Inside a welding robot's elbow, a cable harness leaves a hollow gearbox on the elbow axis and must get past a spinning motor coupling to a cable gland beside the motor. This part guides it. Distances run along the axis from the gearbox's end face. The gearbox offers a seat 30.5 mm in diameter and 8 mm deep. The gland's port is a 30.5 mm bore, parallel to the axis and 52 mm to the rear, open from 119 mm up to the gland's end at 131 mm. A 24 mm shaft, and from 43 to 109 mm a 40 mm coupling, turn on a line 32 mm forward of the axis and 12 mm above it. The harness is 22 mm thick, its largest cable is 10 mm, and it twists 118° each way. Both ends move together, and the housing slides on along the axis. We need 300 a year.

The harness has to shift sideways by 52 mm within 119 mm without a kink. Two equal arcs do that with the largest possible radius, 81 mm, which is eight diameters of the thickest cable. They also lead away from the coupling from the start.

The duct is a plain tube of 26 mm bore and 30.2 mm outside. That leaves 2 mm round the harness so that it can twist, and 0.15 mm a side in both seats. Each end is straight and parallel to the axis: 8 mm fills the gearbox's seat, and 11.7 mm enters the port as the housing slides on. It stops 0.3 mm short of the gland, which then keeps it from coming out, so it needs no screws.

A double-bent tube would need an awkward core in a mould, and 300 a year do not pay for one. I print it in PA12 powder, which needs no supports inside the bore and is tough at a 2.1 mm wall.

The model, in OpenSCAD:

```openscad
// Elbow duct. y runs along the elbow axis toward the gland, with the gearbox's end face at y = -95; x points forward and z up.

$fn = 96;
eps = 0.01;

BOSS_HEIGHT = 5;
J3_GEAR_LENGTH = 70;
J3_GEAR_FLANGE_AT = 8;
ELBOW_GLAND_REACH = 8;
HUB_IN = -162;
J3_OUT_Y = HUB_IN - J3_GEAR_FLANGE_AT + J3_GEAR_LENGTH;
J3_MOTOR_Y = 44;
J3_PAD_T = 20;

// leads the harness from the reducer's bore past the coupling to a gland beside the motor
DUCT = [26, 30.2];  // inner and outer diameter
DUCT_X = -52;
DUCT_SEAT = 8;
DUCT_PLAY = 0.3;
DUCT_BEND = [J3_OUT_Y + BOSS_HEIGHT, J3_MOTOR_Y - J3_PAD_T];  // two like arcs, from the reducer's boss to the motor's pad
DUCT_ENDS = [DUCT_BEND[0] - DUCT_SEAT, J3_MOTOR_Y - ELBOW_GLAND_REACH - DUCT_PLAY];

// each arc spans half of the offset and half of the length
half_x = abs(DUCT_X) / 2;
half_y = (DUCT_BEND[1] - DUCT_BEND[0]) / 2;
bend_r = (half_x * half_x + half_y * half_y) / (2 * half_x);
bend_angle = asin(half_y / bend_r);
steps = 32;  // per arc

// stations along the path: x, y and the turn of the section about z
function path(extra) = concat(
    [[0, DUCT_ENDS[0] - extra, 0]],
    [for (i = [0 : steps])
        let (a = bend_angle * i / steps)
        [bend_r * (cos(a) - 1), DUCT_BEND[0] + bend_r * sin(a), a]],
    [for (i = [steps - 1 : -1 : 0])
        let (a = bend_angle * i / steps)
        [DUCT_X + bend_r * (1 - cos(a)), DUCT_BEND[1] - bend_r * sin(a), a]],
    [[DUCT_X, DUCT_ENDS[1] + extra, 0]]
);

// round bar along the path, longer by extra at both ends
module run(d, extra = 0) {
    stations = path(extra);
    n = $fn;
    last = len(stations) - 1;
    polyhedron(
        points = [
            for (s = stations, j = [0 : n - 1])
                let (t = 360 * j / n, u = d / 2 * cos(t))
                [s[0] + u * cos(s[2]), s[1] + u * sin(s[2]), d / 2 * sin(t)]
        ],
        faces = concat(
            [[for (j = [n - 1 : -1 : 0]) j]],
            [for (k = [0 : last - 1], j = [0 : n - 1])
                let (m = (j + 1) % n)
                [k * n + j, k * n + m, (k + 1) * n + m, (k + 1) * n + j]],
            [[for (j = [0 : n - 1]) last * n + j]]
        ),
        convexity = 4
    );
}

module duct() {
    difference() {
        run(DUCT[1]);
        run(DUCT[0], eps);
    }
}

duct();
```
